Design the core half for a small flyback transformer that feeds a rectifier's control circuits at 86 kHz; two equal halves enter the bobbin from both ends, so 20,000 are needed a year. The primary has 70 turns, must come to about 1.9 mH, and peaks at 0.67 A. The bobbin is a standard ETD 29: measured from its axis and its middle, the bore is 10 mm in diameter, the flanges 21.7 mm, its length 21.2 mm, and two wires pass beside the core, no nearer than 5.35 mm to the axis.

At 86 kHz a solid metal core would overheat from eddy currents, so this is manganese-zinc ferrite, pressed, fired and ground on the mating face. The bobbin calls for the ETD 29 shape.

The round centre leg is 9.5 mm in diameter, which leaves 0.25 mm a side in the bore. The window is 22.7 mm across and 11 mm deep, so two halves clear the flanges by 0.5 mm and the bobbin's length by 0.8 mm in all. The half is 29.8 mm wide and 9.6 mm thick, and so stays 0.55 mm from the passing wires.

A flyback stores its energy in a gap. I grind each centre leg back by 0.1 mm; the 0.2 mm together gives close to 1.9 mH. The peak flux is 1.9 mH x 0.67 A / (70 x 70.9 mm²) = 0.26 T, below saturation. The back is 4.8 mm thick, 46 mm², more than the half of the leg's flux that it carries needs.

The model, in build123d:

```python
"""Auxiliary core."""

from collections import namedtuple
from build123d import *

Ferrite = namedtuple("Ferrite", "width high leg window depth gap bore flange length wall axis foot row layers leads")
Leads = namedtuple("Leads", "d end places beyond", defaults=[0])  # end: the flange that they pass; places: across and under the axis, on one side; beyond: past the row
CORE_CORNER = 1
AUXILIARY_LEAD, AUXILIARY_DROP = 0.8, 7.2
AUXILIARY = Ferrite(
    width=29.8, high=15.8, leg=9.5, window=22.7, depth=11, gap=0.2,
    bore=10, flange=21.7, length=21.2, wall=1.3, axis=12.5, foot=20, row=13,
    layers=(6.3, 8.6, 9.6, 10.5, 10.7),
    leads=[Leads(AUXILIARY_LEAD, end, [(x, AUXILIARY_DROP)]) for end, x in ((-1, 3.8), (1, 5.6))],
)
ON_BASE = (Align.CENTER, Align.CENTER, Align.MIN)
CUT = Mode.SUBTRACT


def tube(outside, bore, length, start=0):
    with BuildPart() as body:
        with BuildSketch(Plane.XY.offset(start)):
            Circle(outside / 2)
            Circle(bore / 2, mode=CUT)
        extrude(amount=length)
    return body.part


unit = AUXILIARY

with BuildPart() as core:
    Box(unit.width, unit.leg + 0.1, unit.high, align=ON_BASE)
    fillet(core.edges().filter_by(Axis.Y).group_by(Axis.Z)[-1], CORE_CORNER)
    add(tube(unit.window, unit.leg, unit.depth), mode=CUT)
    Cylinder(unit.window / 2, unit.gap, mode=CUT)

result = core.part
```
